When a robot tool changer's main lock fails, a bolt through a steel lug holds the tool, and this block supports that bolt and closes its air cylinder. Depths count from the end face of the aluminium body, heights from the bolt's axis. The recess for the block is 45 wide, 26 deep and 15.5 high below the axis; behind it a 29 bore, sealed by a 25 × 2 O-ring, must hold 8 bar. The body has M4 threads at 34 × 20. The lug, 10 thick and 24 wide with its edges chamfered 1, enters from below, centred at depth 14 and up to 1 off, and pulls down with 8 kN. The bolt's stem is 11.96 and ends at depth 1, with a 1 × 45° chamfer; its bronze guide, 20.05 × 9, lies at depth 26 to 35. The product uses two, so 600 a year.

The stem bears on a thin wall, where I prefer steel to aluminium. I use 42CrMo4 bought tempered to 30 HRC, so nothing distorts after machining. Pilot and bores are turned in one chucking to share an axis; the rest is milled, then tumbled and nickel plated.

A 27 × 13 window lets the lug in with 1.5 a side and leaves a wall on each side of it. The outer wall is 7.5 thick; the bolt fills 5.5 of it, so half the load gives about 61 MPa.

The 28.96 pilot reaches 9 into the body's bore. It locates the block, carries the 8 kN, holds the guide in a 20 counterbore and has the O-ring groove round it. The load hangs 16.5 in front of the pilot's middle and tries to tip the block, which puts about 2.5 kN on each of two M4 screws, half their proof load. Corner notches 4.5 deep sink the screw heads.

The model, in build123d:

```python
"""Bolt block. Carries the bolt on both sides of the lug; its pilot closes the bolt's cylinder and holds the guide bush.

z = 0 is the body's end face, and depth runs toward -z; +y points down, to where the lug comes in.
"""

from build123d import *

CLEAR = {4: 4.5, 5: 5.5, 6: 6.6, 8: 8.6, 10: 11}
SUNK = 0.5  # heads lie this far under their face
FIT = 0.04
EDGE = 0.5
SIZE = 335
END = SIZE / 2
GUIDE_GROOVE = (25.8, 2.8)
LUG_X = -153.5
FOOT_FRONT = -END - LUG_X
BLOCK_W, BLOCK_H, BLOCK_ROUND, BLOCK_PITCH, BLOCK_M, BLOCK_HOLE, BLOCK_RELIEF = 44, 30, 5, (34, 20), 4, 12.1, 4.5
BLOCK_L = 26
WINDOW_T = 13
WINDOW_W = 27
WINDOW_ROUND = 4.5
GUIDE_D = 20
GUIDE_L = 9
PILOT_D = 29
WAYS = {"+X": (1, 0, 0), "-X": (-1, 0, 0), "+Y": (0, 1, 0), "-Y": (0, -1, 0), "+Z": (0, 0, 1), "-Z": (0, 0, -1)}
DOWN = (Align.CENTER, Align.CENTER, Align.MAX)


def corners(w, h):
    return [(-w / 2, -h / 2), (w / 2, -h / 2), (w / 2, h / 2), (-w / 2, h / 2)]


def mouth(at, way):
    """The place of a hole that runs along way; its z points out of the work."""
    return Plane(at, x_dir=(0, 1, 0) if "X" in way else (1, 0, 0), z_dir=-Vector(WAYS[way])).location


def mouths(points, way, turns=(0,)):
    return Locations(*[Rot(0, 0, a) * mouth(p, way) for a in turns for p in points])


def pocket(places, w, h, radius, depth):
    for place in places.local_locations:
        extrude(place * rounded(w, h, radius), -depth, mode=Mode.SUBTRACT)


def rounded(w, h, radius):
    with BuildSketch(mode=Mode.PRIVATE) as outline:
        RectangleRounded(w, h, radius)
    return outline.sketch


def section(*points):
    """Half section of a turned piece: (r, z), or (r, z, radius) at a rounded corner."""
    with BuildSketch(Plane.XZ, mode=Mode.PRIVATE) as half:
        with BuildLine():
            Polyline([p[:2] for p in points], close=True)
        make_face()
        for r, z, radius in (p for p in points if len(p) == 3):
            fillet(half.vertices().sort_by_distance((r, z, 0))[0], radius)
    return half.sketch


def band(d1, d2, z, width):
    """Half section of a ring or groove, with its middle at z."""
    return section((d1 / 2, z - width / 2), (d2 / 2, z - width / 2), (d2 / 2, z + width / 2), (d1 / 2, z + width / 2))


def rims(piece, *places):
    """The circular edges at (diameter, z)."""
    return [e for e in piece.edges().filter_by(GeomType.CIRCLE) for d, z in places
            if abs(2 * e.radius - d) < 0.01 and abs(e.arc_center.Z - z) < 0.01]


pilot, length = PILOT_D - FIT, BLOCK_L + GUIDE_L
with BuildPart() as block:
    extrude(rounded(BLOCK_W, BLOCK_H, BLOCK_ROUND), -BLOCK_L)
    Cylinder(pilot / 2, length, align=DOWN)
    chamfer(rims(block, (pilot, -length)), EDGE)
    revolve(band(GUIDE_GROOVE[0], PILOT_D, GUIDE_L / 2 - length, GUIDE_GROOVE[1]), mode=Mode.SUBTRACT)
    with mouths([(0, 0, -length)], "+Z"):
        CounterBoreHole(BLOCK_HOLE / 2, GUIDE_D / 2, GUIDE_L)
    with Locations(*corners(*BLOCK_PITCH)):
        Hole(CLEAR[BLOCK_M] / 2)
    relief = 2 * (BLOCK_ROUND + BLOCK_RELIEF)
    pocket(Locations(*corners(BLOCK_W, BLOCK_H)), relief, relief, BLOCK_RELIEF, BLOCK_M + SUNK)
    pocket(mouths([(0, BLOCK_H / 2, FOOT_FRONT)], "-Y"), WINDOW_W, WINDOW_T, WINDOW_ROUND, BLOCK_H)

result = block.part
```
